Water and clippings must not enter a robotic mower where its cutter cup passes through the floor. This flexible part closes the ring between them while the cup moves 30 mm up and 30 mm down. The floor has a collar of 108 mm bore with a narrow raised land on top. A plate clamps down to 2.5 mm above that land, and a ring on it, 83.2 mm across, reaches down to the land's level.

The cup is 72 to 74.5 mm across inside the collar. Its lower face, at mid-travel, is 67.5 mm below the land; a guard screwed to it leaves a 1.5 mm slot outside a 66 mm boss. Expect sun-warmed air, hose water, frost and a height change for many mowings. 20,000 pieces a year.

Sixty millimetres of travel in a narrow ring calls for folds. Stretching a plain sleeve that far would load the lift and tear the rubber.

Five folds run between 41 and 51 mm radius, which clears the cup inside and the collar outside. At mid-travel they span about 63 mm. Each of the ten flanks is 11.8 mm long, 118 mm in all, so at the 93 mm extension they only unfold and don't stretch. At the shortest, 33 mm, each flank still has 3.3 mm of height for a wall about 1 mm thick.

Both ends are clamped, so they need no glue. The upper flange is 3.3 mm thick in a 2.5 mm gap, a squeeze of 0.8 mm, and the land bites into it. The lower lip is 1.85 mm in the 1.5 mm slot. The flange's mouth fits over the plate's ring, which centres it.

EPDM stands ozone, water and frost. The part is pressed round a mandrel and stripped off it, which the thin soft folds allow.

The model, in FreeCAD:

```python
"""Bellows, drawn at mid-travel. z runs up the cup's axis from the ground; the collar's land is at z = 147.5."""

import FreeCAD as App
import Part
from FreeCAD import Vector

SHIELD_Z = 76
SHIELD_PCD = 60
CUP_Z = (80, 200)
COLLAR_R, COLLAR_TOP, BASE_Z = 54, 147.5, 150
BELLOWS_R = (41, 51)
BELLOWS_FOLDS = 5
BELLOWS_SQUEEZE = 0.35
FLANGE_SQUEEZE = 0.8


def spun(profile):
    """A profile of (r, z) points turned about z."""
    points = [Vector(r, 0, z) for r, z in profile]
    face = Part.Face(Part.makePolygon(points + points[:1]))
    return face.revolve(Vector(0, 0, 0), Vector(0, 0, 1), 360)


def bellows_line(shift):
    """The folds from the lower lip to the upper one, as (r, z) points, moved out by shift."""
    low, high = CUP_Z[0] + BELLOWS_SQUEEZE, COLLAR_TOP - 4
    steps = 2 * BELLOWS_FOLDS
    return [(BELLOWS_R[k % 2] + shift, low + (high - low) * k / steps) for k in range(steps + 1)]


low, top, (inner, _), lip = SHIELD_Z + 2.5, BASE_Z, BELLOWS_R, SHIELD_PCD / 2 + 3.1
bellows = spun([
    (lip, low),
    (inner + 0.9, low),
    *bellows_line(0.9),
    (inner + 2.4, COLLAR_TOP - FLANGE_SQUEEZE),
    (COLLAR_R + 2.8, COLLAR_TOP - FLANGE_SQUEEZE),
    (COLLAR_R + 2.8, top),
    (inner + 0.8, top),
    *bellows_line(-0.9)[::-1],
    (lip, CUP_Z[0] + BELLOWS_SQUEEZE),
])

result = bellows
Part.show(result)
```
